Needed: 8,000 shafts a year for a drone motor that turns at 30,000 rpm and carries its propeller directly.

All heights are from the motor's mounting face. Two bearings with 4 mm bores sit at 2.6 to 6.6 and 8.2 to 12.2 mm. Above the upper one lie a thin washer and an O-ring, which need a face to press against at 13.3 mm. The rotor's aluminium bell has a 5 mm bore from 14.6 to 18 mm and must not turn or slide on the shaft. The propeller, bored 5.1 mm, occupies 18 to 25 mm; a 7.1 mm high M5 lock nut holds it. An M3 x 5 screw from below bears on the lower bearing's inner ring and keeps the shaft in.

The propeller pulls up with 16 N, and a crash can put 100 N along the axis. Used outdoors; keep the rotating mass down.

The shaft needs tough threads, a true running surface and resistance to damp grass. 420 stainless can be hardened and doesn't rust readily. It is turned and drilled from both ends, hardened and tempered. Journal and press seat are then ground in one holding, so that they run true to each other.

The journal is 3.99 mm, a sliding fit in the bearings. A 6.5 mm collar from 13.3 to 14.6 mm presses on the O-ring below and stops the bell above. The bell's seat is 5.03 mm, a press of 0.03 mm. The stud ends at 34 mm, 1.9 mm beyond the nut, so the locking insert is fully engaged.

A 2.5 mm bore saves mass and serves as the M3 tapping hole. Beside that thread the wall is only 0.5 mm, the weakest section in tension: 100 N on 5.4 mm² is 18 MPa.

The part in CadQuery (millimetres):

```python
"""Motor shaft."""

import cadquery as cq

M3_CORE = 2.5
STATOR_Z = 5.2
SHEET_T = 0.35
SHEETS = 20
STATOR_H = SHEETS * SHEET_T
STATOR_TOP = STATOR_Z + STATOR_H
BEARING_BORE = 4
BEARING_W = 4
BEARING_Z = (2.6, STATOR_TOP - BEARING_W)
BELL_UNDER = 14.6
BELL_TOP = 18
SHAFT_D = 5
SHAFT_PRESS = 0.03
SHAFT_TOP = 34
SHAFT_TAP = 6.5
JOURNAL_D, COLLAR_D = BEARING_BORE - 0.01, 6.5
SHIM_T = 0.3
CUSHION_ROOM = 0.8
COLLAR_Z = STATOR_TOP + SHIM_T + CUSHION_ROOM
EDGE = 0.3  # lead-in chamfers


def section(points):
    """A turned piece's half section, of (radius, height)."""
    return cq.Workplane("XZ").polyline(points).close()


SHAFT_JOURNAL = [(JOURNAL_D / 2 - 0.15, BEARING_Z[0]), (JOURNAL_D / 2, BEARING_Z[0] + EDGE), (JOURNAL_D / 2, COLLAR_Z), (COLLAR_D / 2, COLLAR_Z)]
SHAFT_STUD = [(SHAFT_D / 2 - 0.55, SHAFT_TOP), (SHAFT_D / 2, SHAFT_TOP - 0.55), (SHAFT_D / 2, BELL_TOP), ((SHAFT_D + SHAFT_PRESS) / 2, BELL_TOP - EDGE),
              ((SHAFT_D + SHAFT_PRESS) / 2, BELL_UNDER), (COLLAR_D / 2, BELL_UNDER)]

shaft = section(
    [(M3_CORE / 2, BEARING_Z[0]), *SHAFT_JOURNAL, *SHAFT_STUD[::-1], (M3_CORE / 2, SHAFT_TOP)]
).revolve(360, (0, 0, 0), (0, 1, 0))
shaft = shaft.cut(
    cq.Workplane("XY", origin=(0, 0, BEARING_Z[0])).circle(1.5).extrude(SHAFT_TAP)  # M3
)

result = shaft
```
